A withdrawable breaker must stay earthed while its truck moves 200 between test and service position. The panel has a sprung jaw for this, which takes an upright bar of 30 x 10 directly under the truck's pan, 110 left of the centre line. Your part slides in that jaw and must remain in it over the whole travel.

Two earth wires end on it with M6 ring lugs. With x counted forward from the pan's rear edge, one lug lies on top of the 3 mm pan at x 255, above your part. The other lies on the side that faces the centre line, at x 267, 9 below the pan's underside. Each needs a thread of its own. Screws reach your part from above through three 6.6 holes in the pan, at x 55, 230 and 255. The pan is painted, but left bare where your part is bolted on.

If a pole flashes over to the frame, up to 25 kA can pass to the jaw. The room is dry and reaches 40 °C. Quantity: 1,500 a year.

The jaw fixes the section, 30 x 10, so what remains is the metal, the length and the ends. I choose copper, sawn from flat bar and passivated. Its weakest section lies at the threads in the top edge: 300 − 6 × 16 = 204 mm². At 25 kA that is 123 A/mm², which warms the copper there by roughly 80 K a second. Steel would heat about seven times as fast.

The bar is 250 long: 200 for the travel, 12 for the lead-in, and 38 for the jaw's grip and the front lug. At the rear the nose narrows to 4 over those 12 mm, so that it opens the jaw by itself.

Three M6 threads, 16 deep, in the top edge hold the bar to the pan from above. This leaves the length that slides in the jaw free of screw heads. The front one also clamps the upper lug. A cross thread through the 10 mm takes the other.

The part in build123d (millimetres):

```python
"""Earth bar. x = 0 lies 95 in front of the pan's rear edge, z = 0 at the pan's underside,
and y = 0 in the middle of the bar's thickness, with +y toward the truck's centre line."""

from math import acos, sin, tan
from build123d import *

FRONT = (1, 0, 0)
RIGHT = (0, 1, 0)
UP = (0, 0, 1)
DOWN = (0, 0, -1)


def xz(point, y):
    """A point of the side view at a given y."""
    return point[0], y, point[1]


EARTH_X = (-70, 180)
EARTH_T = 10
EARTH_HIGH = 30
EARTH_SCREW_X = (-40, 135, 160)
EARTH_BOND = (172, -9)


def at(point, way=UP, across=None):
    """A place with the piece's z along way and its x along across."""
    return Location(Plane(point, across or (RIGHT if way[0] else FRONT), way))


def outline(corners):
    """A face through corners (u, v) or (u, v, radius)."""
    if sum(a[0] * b[1] - a[1] * b[0] for a, b in zip(corners, corners[1:] + corners[:1])) < 0:
        corners = corners[::-1]
    points, runs, edges = [Vector(*c[:2]) for c in corners], [], []
    for k, (corner, here) in enumerate(zip(corners, points)):
        if len(corner) == 2:
            runs.append([here])
            continue
        back, on = (points[k - 1] - here).normalized(), (points[(k + 1) % len(points)] - here).normalized()
        half, r = acos(back.dot(on)) / 2, corner[2]
        runs.append([here + back * (r / tan(half)), here + (back + on).normalized() * (r / sin(half) - r), here + on * (r / tan(half))])
    for run, following in zip(runs, runs[1:] + runs[:1]):
        if len(run) == 3:
            edges.append(Edge.make_three_point_arc(*run))
        if (following[0] - run[-1]).length > 1e-6:
            edges.append(Edge.make_line(run[-1], following[0]))
    return Face(Wire(edges))


def bosses(d, length, way, points, mode=Mode.ADD):
    with Locations(*[at(point, way) for point in points]):
        Cylinder(d / 2, length, align=(Align.CENTER, Align.CENTER, Align.MIN), mode=mode)


def holes(d, depth, way, points):
    bosses(d, depth, way, points, Mode.SUBTRACT)


def through(d, way, points, reach=300):
    """Holes that run both ways from their points."""
    holes(d, 2 * reach, way, [Vector(point) - Vector(way) * reach for point in points])


def mirrored(half):
    """Corners on the side v > 0, and their twins."""
    return half + [(c[0], -c[1], *c[2:]) for c in half[::-1]]


# copper 30 x 10 that slides into the panel's earthing jaw
rear, front = EARTH_X
with BuildPart() as bar:
    extrude(outline(mirrored([(rear, 2), (rear + 12, EARTH_T / 2), (front, EARTH_T / 2)])), -EARTH_HIGH)
    through(6, RIGHT, [xz(EARTH_BOND, 0)])
    holes(6, 16, DOWN, [(x, 0, 0) for x in EARTH_SCREW_X])

result = bar.part
```
